- Ends a robot's upper arm and carries the elbow fork. Ten a year.
- Datum: centre of the fork bridge's upper face, z up the arm.
- Bridge: 5 mm thick, eight 3.4 mm holes on a 36 mm circle, and 2.03 mm holes for dowels at (18.9, −7.8) and (−18.9, 7.8).
- Face plates: inner faces at y = ±27, 3 mm thick, ending at z = 7. Holes at x = ±18, z = 11 and 22.
- Side plates: inner faces at x = ±27. Holes at y = ±8, z = 22.
- The servo's back, with its plugs, is at z = 32. Leads enter through openings in the face plates, 24 mm wide, from z = 11 to 22.
- Peak torque: 35 N m about z, or about x from the elbow.

The foot has to take screws from five sides and still let the leads through to the servo. A U-shaped block does both. A channel 26 mm wide runs from front to back above a 10 mm floor, in line with the openings in the plates.

The floor's thickness follows from the eight M3 threads: they are drilled 8 mm deep from below, which leaves 2 mm. The two posts, 14 mm wide, take the plates' screws. The top is at z = 27, 5 mm short of the servo.

At the bottom the block is 60 mm deep over 7 mm of height, so the face plates end on a ledge.

Two dowels, 41 mm apart, are pressed into reamed seats. At 35 N m about z they take 35 / 0.041 = 850 N each if friction takes nothing. It is milled from 6061 from both sides, and its flanks are tapped in a jig.

The model, in CadQuery:

```python
"""Core foot."""

from math import cos, radians, sin
import cadquery as cq

BOTH = (-1, 1)
ON = (True, True, False)


def polar(r, angle):
    return r * cos(radians(angle)), r * sin(radians(angle))


def bolt_circle(d):
    return [polar(d / 2, 45 * k) for k in range(8)]


M3 = dict(d=3, core=2.5, thread=6.5, drill=8)
DOWEL_ANGLE = 202.5
DOWEL_SEAT = 1.99
DOWEL_DRILL = (1.8, 4.5)
DOWEL_REAMED = 4
LARGE = dict(side=54, circle=36, dowel=20.5, row=18)


def dowels(size):
    return [polar(size["dowel"], DOWEL_ANGLE), polar(size["dowel"], DOWEL_ANGLE - 180)]


ELBOW_DROP = 51
UPPER_ARM = 191
BRIDGE_DOWN = UPPER_ARM - ELBOW_DROP
CORE_END = 133
FACE_PLATE = 3
CORE_DEEP = LARGE["side"] + 2 * FACE_PLATE
FOOT_TOP, FOOT_SCREWS, FOOT_CHANNEL, FOOT_FLOOR = 113, (118, 129), 26, 10
FOOT_SIDE_SCREW = 8

UNDERSIDE = cq.Plane(origin=(0, 0, 0), xDir=(-1, 0, 0), normal=(0, 0, -1))
FACES = [cq.Plane(origin=(0, j * LARGE["side"] / 2, 0), xDir=(-j, 0, 0), normal=(0, j, 0)) for j in BOTH]
SIDES = [cq.Plane(origin=(i * LARGE["side"] / 2, 0, 0), xDir=(0, i, 0), normal=(i, 0, 0)) for i in BOTH]

FACE_SPOTS = [(i * LARGE["row"], BRIDGE_DOWN - z) for i in BOTH for z in FOOT_SCREWS]
SIDE_SPOTS = [(i * FOOT_SIDE_SCREW, BRIDGE_DOWN - FOOT_SCREWS[0]) for i in BOTH]


def bores(plane, spots, d, deep):
    """Holes down into the xy plane of a frame."""
    return cq.Workplane(plane).pushPoints(spots).circle(d / 2).extrude(-deep)


def tapped(body, plane, spots, size):
    return (
        body
        .cut(bores(plane, spots, size["d"], size["thread"]))
        .cut(bores(plane, spots, size["core"], size["drill"]))
    )


def reamed(body, plane, spots):
    return (
        body
        .cut(bores(plane, spots, DOWEL_SEAT, DOWEL_REAMED))
        .cut(bores(plane, spots, *DOWEL_DRILL))
    )


part = (
    cq.Workplane("XY")
    .box(LARGE["side"], CORE_DEEP, BRIDGE_DOWN - CORE_END, centered=ON)
    .union(cq.Workplane("XY").box(LARGE["side"], LARGE["side"], BRIDGE_DOWN - FOOT_TOP, centered=ON))
    .cut(
        cq.Workplane("XY", origin=(0, 0, FOOT_FLOOR))
        .box(FOOT_CHANNEL, CORE_DEEP, LARGE["side"], centered=ON)  # way for the leads
    )
)

part = tapped(part, UNDERSIDE, bolt_circle(LARGE["circle"]), M3)
for face in FACES:
    part = tapped(part, face, FACE_SPOTS, M3)
for side in SIDES:
    part = tapped(part, side, SIDE_SPOTS, M3)
part = reamed(part, UNDERSIDE, dowels(LARGE))

result = part
```
